In an outrunner motor for a quadcopter, this part joins the shaft to the steel ring that carries the magnets, and the propeller sits on it. Heights are in mm above the motor's mounting face.

- Shaft: seat 6.035 mm across, from a 7 mm collar at z = 12.9 up to 15.9. Permanent joint.
- Ring: 17.8 mm bore, 19.4 mm outside, upper end at z = 13.9. Permanent joint, concentric with the shaft.
- Twelve magnets, 3.5 mm wide, are bonded in the ring at 30° steps from z = 4.8 to 11.8. They need spacing and an upper stop.
- Stator: 15 mm across up to z = 11.8, coils to z = 12.8 between 4.1 and 6.4 mm radius. Cooling air must pass.
- The propeller's 10.6 mm hub rests at z = 16.
- 0.055 N·m peak, 45,000 rpm, low mass.
- 1,200 a year.

Concentric seats and low rotating mass lead to a lathe part in 7075-T6, with vents and slots milled afterwards.

The 6 mm bore gives the shaft seat 0.035 mm of grip. A boss 7.8 mm across reaches down to the collar and lengthens the seat while staying inside the coils.

The ring is pressed on a spigot of 17.84 mm, which grips by 0.04 mm and centres it. Peak torque needs only 0.05 MPa of shear over the unslotted 2.1 mm. The spigot's 16 mm bore clears the stator by 0.5 mm all round.

Twelve slots, 3.54 mm wide and 1 mm deep, cut the spigot's lower end into a comb. It spaces the magnets, and the slot bottoms stop them at z = 11.8.

The disc thins from 1.7 mm near the hub to 1 mm near the rim. Six vents between 5.2 and 7.9 mm radius let air through, with 1.3 mm spokes and 0.8 mm corner radii. A raised face 10 mm across carries the propeller.

CAD program (CadQuery, mm):

```python
"""Bell cap."""

import cadquery as cq

STATOR_H = 7
STATOR_Z = 4.8
POLES = 12
MAGNET_W = 3.5
COMB_H = 1
RING_D = 19.4
RING_BORE = 17.8
RING_TOP = 13.9
CAP_TOP, CAP_HUB_D, CAP_RIM_T, CAP_STEP, CAP_BORE, CAP_BOSS_D, CAP_BOSS_Z = 16, 10, 1, 0.4, 6, 7.8, 12.9
SPIGOT_BORE, SPIGOT_GRIP, GLUE_GAP = 16, 0.04, 0.04  # the ring is pressed on the spigot, which centres it
VENTS, VENT_IN, VENT_OUT, SPOKE_W, VENT_R = 6, 5.2, 7.9, 1.3, 0.8
LEAD_IN = 0.2


def turned(profile):
    """A solid of revolution about z from corners (radius, z)."""
    return cq.Workplane("XZ").polyline(profile).close().revolve(360, (0, 0), (0, 1))


CAP_PROFILE = [(CAP_HUB_D / 2, CAP_TOP), (CAP_HUB_D / 2, CAP_TOP - CAP_STEP), (RING_D / 2 - 0.8, RING_TOP + CAP_RIM_T), (RING_D / 2, RING_TOP + 0.4), (RING_D / 2, RING_TOP)]
SPIGOT_D, SPIGOT_END, COMB_SLOT = RING_BORE + SPIGOT_GRIP, STATOR_Z + STATOR_H - COMB_H, MAGNET_W + GLUE_GAP


def vent_outline():
    return (
        cq.Sketch()
        .circle(VENT_OUT)
        .circle(VENT_IN, mode="s")
        .parray((VENT_IN + VENT_OUT) / 2, 0, 360, VENTS)
        .rect(VENT_OUT, SPOKE_W, mode="s")
        .reset()
        .vertices()
        .fillet(VENT_R)
        .reset()
    )


cap = turned([(CAP_BORE / 2, CAP_TOP), *CAP_PROFILE, (SPIGOT_D / 2, RING_TOP), (SPIGOT_D / 2, SPIGOT_END + LEAD_IN), (SPIGOT_D / 2 - LEAD_IN, SPIGOT_END), (SPIGOT_BORE / 2, SPIGOT_END),
              (SPIGOT_BORE / 2, RING_TOP), (CAP_BOSS_D / 2, RING_TOP), (CAP_BOSS_D / 2, CAP_BOSS_Z), (CAP_BORE / 2 + LEAD_IN, CAP_BOSS_Z), (CAP_BORE / 2, CAP_BOSS_Z + LEAD_IN)])
vents = cq.Workplane("XY").placeSketch(vent_outline()).extrude(CAP_TOP)
comb = (
    cq.Workplane("XY", origin=(0, 0, SPIGOT_END))
    .polarArray(SPIGOT_BORE / 2, 0, 360, POLES)
    .rect(2, COMB_SLOT)
    .extrude(COMB_H)
)

result = cap.cut(vents).cut(comb)
```
